Something has to stop the middle member of a drawer slide at the end of its travel. It sits in a 4.5 mm hole in the fixed member's 1.2 mm steel web, 10 mm from the nose.

The middle member's web runs past at 1.8 mm from the fixed web. It carries a steel tongue, 12 mm wide and 1.2 mm thick, whose near face is 0.45 mm off the fixed web. The tongue's square tip should stop 13 to 14 mm from the nose. A full basket pulled out hard brings about 410 N, already softened by rubber elsewhere.

Behind the fixed web there is 3 mm of room. The piece must never work loose in 50,000 openings in a damp kitchen. We use 240,000 a year.

A headed rivet suits a blow across a thin web: the shank takes the shear and the head meets the tongue. The 7 mm head puts the stop at 13.5 mm from the nose. At 1.35 mm high it overlaps the tongue by 0.9 mm and still clears the moving web by 0.45 mm.

The blank is cold headed in one blow from C10C, which is soft enough to rivet, then zinc plated and passivated black. Its shank is 4.4 mm across, so it drops into the hole. Riveting swells it to the full 4.5 mm and spreads the end to 5.5 mm, 0.5 mm thick, behind the web. That takes up all play, so blows can't hammer it loose.

The shear is low: 410 N over 15.9 mm² is 26 MPa.

CAD program (CadQuery, mm):

```python
"""Stop pin. A flat-headed rivet; its shank swells to the hole."""

import cadquery as cq

T = 1.2
NOSE_HOLE_D = 4.5
PIN_D, PIN_SET_D, PIN_SET_H = 4.4, 5.5, 0.5  # shank, and its end as riveted over
PIN_BLANK_L = (NOSE_HOLE_D ** 2 * T + PIN_SET_D ** 2 * PIN_SET_H) / PIN_D ** 2
PIN_HEAD_D, STOP_H = 7, 1.35  # the head and the tongues stand so far into the 1.8 between the webs
closed = True

shank = [(NOSE_HOLE_D, T), (PIN_SET_D, PIN_SET_H)] if closed else [(PIN_D, PIN_BLANK_L)]
result = cq.Workplane("XY").circle(PIN_HEAD_D / 2).extrude(STOP_H)
for diameter, length in shank:
    result = result.faces("<Z").workplane().circle(diameter / 2).extrude(length)
```
